Each fixed wheel of a hand-pushed lift table is held between two identical supports, four to a table and 8,000 a year. The wheel is 100 mm in diameter with a 40 mm hub and turns on a 12 mm pin; the supports hang from a steel box tube whose underside is 75 mm above the pin and which reaches from 5 mm on one side of the pin's axis to 25 mm on the other. Each carries up to 500 N upright and, when the table is slewed round, about 250 N sideways at the pin.

Sideways load decides this plate. At the weld, 250 N x 75 mm = 18.8 Nm bends a strip 30 mm wide, the width of the tube. In 5 mm plate that gives 18,800 / 125 = 150 MPa, which S355 carries with more than double in hand.

The plate is laser cut flat, with no bends. It is 50 mm wide at the top, 25 mm to each side of the pin, so it reaches the tube's far edge and is symmetrical: one piece serves left, right, inside and outside. From half height it tapers to a 15 mm radius round the pin. The 12 mm hole is reamed after welding, so that the two plates of a pair line up.

CAD program (CadQuery, mm):

```python
"""Wheel fork."""

from math import acos, atan2, cos, hypot, sin
import cadquery as cq

PLATE = 5
PIVOT_D = 12
WHEEL_D = 100
CASTOR_H = 125
FORK_W = 50
RAIL_H = 45
RAIL_Z = CASTOR_H + PLATE
REAR_H = 50
REAR_Z = RAIL_Z + RAIL_H - REAR_H
EYE_R = 15

top = REAR_Z - WHEEL_D / 2

# Where the line from the corner (FORK_W / 2, top / 2) touches the eye
angle = atan2(top / 2, FORK_W / 2) - acos(EYE_R / hypot(FORK_W / 2, top / 2))
touch_x, touch_y = EYE_R * cos(angle), EYE_R * sin(angle)

result = (
    cq.Workplane("XY")
    .moveTo(-touch_x, touch_y)
    .threePointArc((0, -EYE_R), (touch_x, touch_y))
    .lineTo(FORK_W / 2, top / 2)
    .lineTo(FORK_W / 2, top)
    .lineTo(-FORK_W / 2, top)
    .lineTo(-FORK_W / 2, top / 2)
    .close()
    .moveTo(0, 0)
    .circle(PIVOT_D / 2)
    .extrude(PLATE)
)
```
